- Stirs settling resin in a closed tank, at 45 rpm.
- Two blades stand on opposite faces of a 30 mm cubic stainless hub, pitched at 45°. Each root lies 15 mm from the shaft's axis.
- Two hubs share one shaft. Its motor stalls at 20 N m, which thick sediment spreads over four blades.
- A level probe hangs beside the shaft; its nearest side is 94 mm from the axis.
- Tank inside radius: 125 mm.
- Resins, hardeners and cleaning solvent, with no coating that could flake off.
- 480 a year.

The level probe, not the tank wall, limits the reach. A blade 68 mm long sweeps a radius of 84 mm and passes the probe with 10 mm to spare.

Most of the stirring happens at the tip, so the blade widens from 28 mm at the root to 48 mm. The narrow root, set at 45°, leaves room on the 30 mm hub face for a weld all round. Tip corners of 8 mm radius are easier to wipe clean.

It is laser cut flat from 4 mm 304 and left bare. At stall each blade takes 5 N m. That is 96 N round the axis at 52 mm radius, or 136 N square to the pitched face. With a 37 mm lever the root sees 67 MPa. In 2 mm plate it would be about 270 MPa, past yield. A single blade jammed alone on a lump could still bend.

CAD program (CadQuery, mm):

```python
"""Paddle blade, drawn flat: the origin is the middle of its root, 15 mm from the shaft's axis, and x points away from the shaft."""

import cadquery as cq

THICK = 4
BLADE = (68, 36)

length, half = BLADE[0], BLADE[1] / 2
blade = (
    cq.Workplane("XY")
    .polyline([(0, -half + 4), (length, -half - 6), (length, half + 6), (0, half - 4)])
    .close()
    .extrude(THICK / 2, both=True)
    .edges("|Z")
    .edges(">X")
    .fillet(8)
)

result = blade
```
